- Carries the nozzle end of a small water cylinder in a toy crane and lets the cylinder rock as the boom lifts.
- Datum: the rocking axis, where it crosses the cylinder's axis at a right angle.
- Cylinder: barrel 13.7 mm outside, with a flat shoulder and a 10 mm collar 7 mm long below it. The shoulder must rest on this part, and collar length must remain below for a cable tie.
- Bearings: two lugs, inner faces 8.3 mm either side of the datum, with 11.3 mm holes. Round journals, 11 mm across and 3 mm thick, run in them. They are pressed onto this part's ends through slots of 5.92 × 2.92 mm.
- A cross plate lies 7.5 mm below the axis. The cylinder rocks 19° one way and 4° the other from square to it.
- Worst load: 50 N along the cylinder, onto this part.
- 20,000 a year, fitted by hand.

The journals' slots fit a 3 mm sheet, so the trunnion is a plywood plate cut by laser, lying square to the cylinder with the rocking axis in its mid-plane. It uses 3 mm of the collar and leaves 4 mm for the cable tie.

The body is 16 mm along the axis, which leaves 0.3 mm to each lug. A tenon 6 mm wide and 3.3 mm long at each end carries a journal. The middle hole is 9.92 mm, a press fit on the collar.

The barrel's shoulder bends the plate flat-wise between the journals, and the wood beside the hole resists that. I make the plate 20 mm long, so 5 mm remains on each side. Bending is about 25 N × (9.5 − 3.8) mm = 142 N mm on 15 mm³, or 9 MPa. Three-ply birch bears only about 10 MPa across its face grain, and several times that along it, so the plate must be cut with its face grain along the rocking axis.

At 19° its end dips under 5 mm, clear of the cross plate at 7.5 mm.

CAD program (FreeCAD, mm):

```python
"""Lift trunnion. The origin is the middle of its lower face; the rocking axis runs along y, half the plate's thickness above it."""

import FreeCAD as App
import Part
from FreeCAD import Vector

PLY = 3  # birch; set to the measured thickness of each lot, which sizes every slot
GRIP = 0.08  # interference of every slot, mortise and tight hole; the plywood needs no glue
LEAD = 0.5  # lead-in on tenons and slot mouths
PLAY = 0.3  # between plates that turn on each other
COLLAR_D = 10
TRUNNION_W, TRUNNION_L, TRUNNION_TENON = 16, 20, 6  # along its axis; across it; the tenons that carry its discs


def tenon(width, length=PLY):
    """A tongue with a lead-in, from its shoulder toward +y."""
    points = [
        Vector(-width / 2, 0, 0),
        Vector(width / 2, 0, 0),
        Vector(width / 2, length - LEAD, 0),
        Vector(width / 2 - LEAD, length, 0),
        Vector(-width / 2 + LEAD, length, 0),
        Vector(-width / 2, length - LEAD, 0),
    ]
    return Part.Face(Part.makePolygon(points + points[:1])).extrude(Vector(0, 0, PLY))


def hole(d):
    return Part.makeCylinder(d / 2, PLY)


part = Part.makeBox(TRUNNION_L, TRUNNION_W, PLY, Vector(-TRUNNION_L / 2, -TRUNNION_W / 2, 0))
part = part.makeFillet(2, [e for e in part.Edges if e.BoundBox.ZLength > PLY / 2])

tongue = tenon(TRUNNION_TENON, PLY + PLAY).translated(Vector(0, TRUNNION_W / 2, 0))
part = part.multiFuse([tongue, tongue.rotated(Vector(0, 0, 0), Vector(0, 0, 1), 180)])
part = part.cut(hole(COLLAR_D - GRIP))

result = part.removeSplitter()
Part.show(result)
```
